A transaxle rests in round saddles and would turn about its axle under load. A stay on each side ties it to the frame and also stiffens the belly plate below.

Places are (rearward, up) in mm, from the machine's nose and the ground.
- Frame: a vertical face at 810, from 114 to 182 high.
- Transaxle: an M12 bolt at (965, 300).
- Belly plate: its upper face runs (810, 120), (1120, 83), (1215, 83), and needs an edge to be welded to.
- Keep clear of round flanges: radius 64 at (1170, 190), 50 at (1056, 220), 13 at (1043, 169) and 56 at (955, 400). On the left side, keep clear of the oil drain plug too: radius 10.5 at (1120, 131), with room for a 17 mm socket.
- Load: 6 kN at the bolt, forward and down, square to the line from the axle at (1170, 190).
- Stones strike from below.
- Yearly need: 400.

All the interfaces lie in one plane, so a single laser-cut plate of 6 mm S235 joins them without a bend.

The lower edge follows the belly plate and acts as its rib. Behind the bolt the rib drops to 31 mm high and then 12 mm, which passes under the axle flange. A leg rises to the bolt's 13.5 mm hole, and a sloping edge brings the load back to the top of the frame's face.

At the frame the plate is 62 mm high. The load bends it there with about 400 N m: 400,000 / 3,844 mm³ = 104 MPa, plus 8 MPa of thrust.

A three-cornered window lightens the middle. The strips round it are 32 to 41 mm wide, and its corners have 12 mm radii because the strips bend as well as push. They are the place to watch in a load test.

The model, in FreeCAD:

```python
"""Torque stay."""

import math

import FreeCAD as App
import Part
from FreeCAD import Vector

CLEAR = {3: 3.4, 4: 4.5, 5: 5.5, 6: 6.6, 8: 9, 10: 11, 12: 13.5, 16: 17.5}  # clearance holes
PLATE = 8  # most plates of frame and tiller
SHOE_H = 13
AXLE = (1170, 190)
WHEEL_R = 71
WHEEL_Z = SHOE_H + WHEEL_R
BEAM = 60
BEAM_TOP = WHEEL_Z + BEAM / 2
TUBE = 40
CROSS_YS = (170, 500, 790)
DECK_Z = BEAM_TOP + BEAM
DECK_TOP = DECK_Z + PLATE
BELLY_Z, BELLY_T, RIB_T, RIB_Z = 80, 3, 6, 114  # the belly plate under the transaxle; the torque stays are its ribs
TORQUE_BOLT = (965, 300)


def outline(points):
    """A closed outline through (u, v) or (u, v, corner radius)."""
    corners = [Vector(p[0], p[1], 0) for p in points]
    starts, ends, arcs = [], [], []
    for i, p in enumerate(points):
        corner = corners[i]
        if p[2:] and p[2]:
            back = (corners[i - 1] - corner).normalize()
            ahead = (corners[(i + 1) % len(corners)] - corner).normalize()
            half = back.getAngle(ahead) / 2
            reach = p[2] / math.tan(half)
            middle = corner + (back + ahead).normalize() * (p[2] / math.sin(half) - p[2])
            starts.append(corner + back * reach)
            ends.append(corner + ahead * reach)
            arcs.append(Part.Arc(starts[i], middle, ends[i]).toShape())
        else:
            starts.append(corner)
            ends.append(corner)
            arcs.append(None)
    edges = []
    for i, arc in enumerate(arcs):
        edges.append(Part.LineSegment(ends[i - 1], starts[i]).toShape())
        if arc:
            edges.append(arc)
    return Part.Face(Part.Wire(edges))


BELLY = [(CROSS_YS[2] + TUBE / 2, BEAM_TOP + 6), (AXLE[0] - 50, BELLY_Z + BELLY_T), (AXLE[0] + 45, BELLY_Z + BELLY_T)]  # the plate's upper face

(root, knee, tail), (y, z) = BELLY, TORQUE_BOLT
stay = outline([root, (*knee, 2 * BELLY_T), tail, (tail[0], tail[1] + 12), (knee[0], RIB_Z), (y + 15, 150, 30), (y + 22, z + 22, 20), (y - 12, z + 22, 20), (root[0], DECK_TOP)]).extrude(Vector(0, 0, RIB_T))
window = outline([(root[0] + 15, 150, 12), (y - 22, 145, 12), (y - 18, z - 32, 12)]).extrude(Vector(0, 0, RIB_T))
stay = stay.cut(window)
stay = stay.cut(Part.makeCylinder(CLEAR[12] / 2, RIB_T + 2, Vector(y, z, -1)))

result = stay
Part.show(result)
```
